Between the two legs of a robot's arch, a beam stiffens the 3 mm steel web that carries the screen head. A slap on the head's stop button pushes with 100 N at mid-span, 219 mm above the beam's axis, and the head must not visibly nod. The web lies flat against the beam's front and is only 11 mm high between 50 and 91 mm from the middle. Tie plates lie on its back, 40 mm behind the web, and one 8 mm sleeve for a cross bolt passes from front to back 186 mm to each side of the middle. Covers leave 203 mm to each side. Dry indoor use, 1,500 a year.

Twist decides this part. The slap makes 22 N m about the beam, 11 toward each leg. Where the flat web is 11 mm high it would turn by about 4° on its own, which moves the button 15 mm. A closed section is far stiffer: a 40 × 15 mm tube with a 1.5 mm wall turns by about 0.1° under the same load, at 7 MPa of shear.

Its 40 mm side runs front to back and fills the space between web and tie plates, so both lie flat on it. The tube is steel, so that it can be welded to the web.

It is sawn square from stock to 396 mm, 5 mm short of the covers at each end. The only other work is a hole of 8.1 mm through front and back at each end, 12 mm from the cut. The sleeves in them keep the bolts from crushing the thin walls.

CAD program (build123d, mm):

```python
"""Cross tube. It is stitch welded to the back of the web. The origin is in its middle; X runs along it, Y up and Z to the front."""

from build123d import *

SIDES = (1, -1)
CORE = (15, 40)
CORE_WALL = 1.5
CORE_R = 3
SLEEVE_D = 8
BEAM_HALF = 198
BEAM_BOLT = 186

with BuildPart() as part:
    with BuildSketch(Plane.YZ):
        RectangleRounded(*CORE, CORE_R)
        RectangleRounded(CORE[0] - 2 * CORE_WALL, CORE[1] - 2 * CORE_WALL, CORE_R - CORE_WALL, mode=Mode.SUBTRACT)
    extrude(amount=BEAM_HALF, both=True)
    with Locations(*[(s * BEAM_BOLT, 0) for s in SIDES]):
        Hole(SLEEVE_D / 2 + 0.05)

result = part.part
```
